Each vacuum angle valve is opened by air, against a spring. We need its piston: two valves per machine, 400 pieces a year.

Interfaces on the common axis:
- cylinder bore, 48 mm
- valve stem from below: a 7.94 mm shoulder, then an M6 end 7.5 mm long, of which the first 2 mm are relieved
- flat roof above, which stops the piston after 12 mm of travel

The air acts from below at 0.5 MPa, with peaks of 0.6 MPa. The piston must seal while sliding, and the roof must meet the piston, never the stem. The surroundings are a clean room at normal temperature, without process gas.

At 0.6 MPa the ring between bore and stem gives 1,760 mm² × 0.6 = 1,060 N. That is little for a solid disc, and no process gas reaches it, so 6061-T6 turned from bar is enough.

The disc is 47.8 mm across, 0.1 mm clear of the bore all round. One groove, 3.5 mm wide with a floor 43.8 mm across, takes an O-ring of 2.62 mm cord and squeezes it by 20%.

The thickness of 8 mm does two jobs. It leaves 2.3 mm of metal on each side of the groove, and it swallows the 7.5 mm stem end, so the piston's own face meets the roof.

The M6 thread goes right through. About 4.8 mm of it engages. Even if only half of that cylinder carried the load, the shear would be 23 MPa. Thread locker on the stem end keeps the piston from unscrewing, and the air from leaking up through the thread.

The model, in CadQuery:

```python
"""Valve piston."""

import cadquery as cq

FEED_TUBE_D = 12
BORE_SEALS = {
    "Door shaft seal": (8, 1.78), "Shaft seal": (5.05, 1.78), "Rod seal": (7.1, 2.62), "Casing seal": (70, 2.62), "Bonnet seal": (25, 1.78),
    "Valve cap seal": (24, 1.78), "Piston seal": (24, 2.62), "Stem seal": (6.05, 2.62), "Cylinder seal": (20, 1.78), "Gate piston seal": (20, 2.62),
    "Feed seal": (FEED_TUBE_D / 2, 1.78),
}
GROOVE_WIDTH = 1.33
GLAND_DEPTH = 0.8


def spigot_groove(name, z):
    r, cord = BORE_SEALS[name]
    width = GROOVE_WIDTH * cord
    return (
        cq.Workplane("XY", origin=(0, 0, z - width / 2))
        .circle(r)
        .circle(r - GLAND_DEPTH * cord)
        .extrude(width)
    )


def make_valve_piston():
    piston = cq.Workplane("XY").circle(23.9).circle(3).extrude(8)
    return piston.cut(spigot_groove("Piston seal", 4))


result = make_valve_piston()
```
